Between a robot's base and its column sits a black block that houses a laser scanner. It closes the gap round the mast and leads, and carries nothing of the column but a floor plate.

Datum: on the deck under the scanner's axis; y to the rear, z up.

- Scanner: 34 mm tall and 38 square, fixed by two M3 screws at x ±24. Its turning head takes the top 13 mm and needs a free view through 220° to the front. Its USB lead, with a plug at each end, leaves at the rear, at x -8, z 26.
- Wheel humps on both sides rise to z 41.
- A floor plate closes the top at z 54.
- Deck and floor plate are both held by M4 screws at (±53, 36) and (±53, 100).
- Mast and leads rise through an opening of 84 x 52 mm centred at y 70, and shouldn't be seen through the scanner's slot.
- A hatch begins at y 109.
- 60 a year, indoors.

The height is tight: the scanner has to look over humps at 41 mm and stay under a plate at 54. A seat at 18 mm puts its head between 39 and 52. To the sides the humps hide the head's lowest 2 mm, so its beam has to leave above those. The front wall, and the side walls beside the scanner, stop at 38, which leaves a slot 16 mm high.

A bulkhead 26 mm behind the scanner's axis hides mast and leads. Seen from the scanner, its ends lie 23° behind square, so the view is about 226°. The lead passes through a hole in it, which has to pass a USB plug too: over its grip, type C is about 12 x 6.5 mm and type A 16 x 8, which is 18 across the corners. A 10 mm hole would do for the lead but stop either plug, so the hole is 20 mm. It ends 2 mm under the slot, so a level look doesn't reach it. From above and aslant, though, one could look past the scanner and through it to the mast, so a slit piece of black foam, pressed in round the lead, closes it.

The block is 122 x 132 mm with 2.5 mm walls. Four 12 mm square posts run from deck to plate, with an M4 insert at each end, so one post serves both neighbours. The two rear posts stand in the block's rounded corners, where square outer edges would come 0.5 mm out of the skin; rounded to 3 mm, they stay 0.8 mm inside it. Posts, bulkhead and scanner seat in one box would need a complex mould; nylon powder printing makes them in one piece. It is then painted black. A shallow field, 94 x 22 and 1 mm deep, is sunk in the front.

The model, in build123d:

```python
"""Pedestal. The brief's datum lies at (0, 6, 138) here."""

from functools import cache
from build123d import *

REAR = (0, 1, 0)
UP = (0, 0, 1)
DOWN = (0, 0, -1)
SIDES = (1, -1)
INSERT_LENGTH = {3: 4, 4: 6}  # heat-set inserts, in holes of d + 1
DECK = 138
DECK_HOLE = (84, 52)  # for mast and cables
PEDESTAL_HALF, PEDESTAL_FRONT, PEDESTAL_REAR, PEDESTAL_TOP, PEDESTAL_WALL = 61, -18, 114, 192, 2.5
PEDESTAL_INSET = (94, 22, 1)  # a sunken field in its front
SCAN_SILL = 176  # above it the laser scanner looks out over the wheel humps, through 220 degrees
MAST_Y = 70
PEDESTAL_BOLTS = [(s * 53, y) for y in (42, 106) for s in SIDES]
SCANNER_Y, SCANNER_Z, SCANNER_EARS, BULKHEAD_Y = 6, 156, 24, 32
ADD = Mode.ADD
CUT = Mode.SUBTRACT
ON_BASE = (Align.CENTER, Align.CENTER, Align.MIN)


def block(x, y, z, mode=ADD):
    """A box between two values on each axis."""
    with Locations((min(x), min(y), min(z))):
        Box(abs(x[1] - x[0]), abs(y[1] - y[0]), abs(z[1] - z[0]), align=Align.MIN, mode=mode)


def along(at, way):
    """The place at a point whose z axis points that way."""
    return Location(Plane(at, z_dir=way))


def pegs(d, length, points, way=UP, mode=ADD):
    """Round bosses, from each point along a way."""
    with Locations(*[along(p, way) for p in points]):
        Cylinder(d / 2, length, align=ON_BASE, mode=mode)


def holes(d, depth, points, way=UP):
    pegs(d, depth, points, way, CUT)


def insert_holes(size, points, way):
    """Holes for heat-set inserts, with room for the screw's tip behind them."""
    holes(size + 1, INSERT_LENGTH[size] + 2, points, way)


def span(half, middle=0):
    return middle - half, middle + half


def level(points, z):
    return [(x, y, z) for x, y in points]


def facing(y):
    """A sketch plane across y: x to the right, z up, extruding forward."""
    return Plane.XZ.offset(-y)


def deck_hole(z=0):
    with BuildSketch(Plane((0, MAST_Y + 6, z))) as s:
        RectangleRounded(*DECK_HOLE, 8)
    return s.sketch


@cache
def make_pedestal():
    """The black block under the column; the scanner looks out through its slot."""
    middle, depth = (PEDESTAL_FRONT + PEDESTAL_REAR) / 2, PEDESTAL_REAR - PEDESTAL_FRONT
    with BuildPart() as p:
        with BuildSketch(Plane((0, middle, DECK))):
            RectangleRounded(2 * PEDESTAL_HALF, depth, 8)
        extrude(amount=PEDESTAL_TOP - DECK)
        offset(amount=-PEDESTAL_WALL, openings=p.faces().sort_by(Axis.Z)[-1])
        block(span(PEDESTAL_HALF - 1), (BULKHEAD_Y, BULKHEAD_Y + 2), (DECK, PEDESTAL_TOP))
        with BuildSketch(Plane.XY.offset(DECK)) as posts:
            with Locations(*PEDESTAL_BOLTS):
                Rectangle(12, 12)
            fillet(posts.vertices().group_by(Axis.Y)[-1].sort_by(Axis.X)[::3], 3)  # keeps the rear posts inside the block's corners
        extrude(amount=PEDESTAL_TOP - DECK)
        block(span(SCANNER_EARS + 5), span(6, SCANNER_Y), (DECK, SCANNER_Z))
        block(span(6), span(18, SCANNER_Y), (DECK, SCANNER_Z))
        extrude(deck_hole(DECK), 5, mode=CUT)
        block(span(PEDESTAL_HALF), (PEDESTAL_FRONT, BULKHEAD_Y), (SCAN_SILL, PEDESTAL_TOP), CUT)
        with BuildSketch(facing(PEDESTAL_FRONT)):
            with Locations((0, (DECK + SCAN_SILL) / 2)):
                RectangleRounded(*PEDESTAL_INSET[:2], 3)
        extrude(amount=-PEDESTAL_INSET[2], mode=CUT)
        holes(20, 6, [(-8, BULKHEAD_Y - 2, SCANNER_Z + 8)], REAR)  # the scanner's lead, with its plug
        insert_holes(4, level(PEDESTAL_BOLTS, DECK), UP)
        insert_holes(4, level(PEDESTAL_BOLTS, PEDESTAL_TOP), DOWN)
        insert_holes(3, [(s * SCANNER_EARS, SCANNER_Y, SCANNER_Z) for s in SIDES], DOWN)
    return p.part


result = make_pedestal()
```
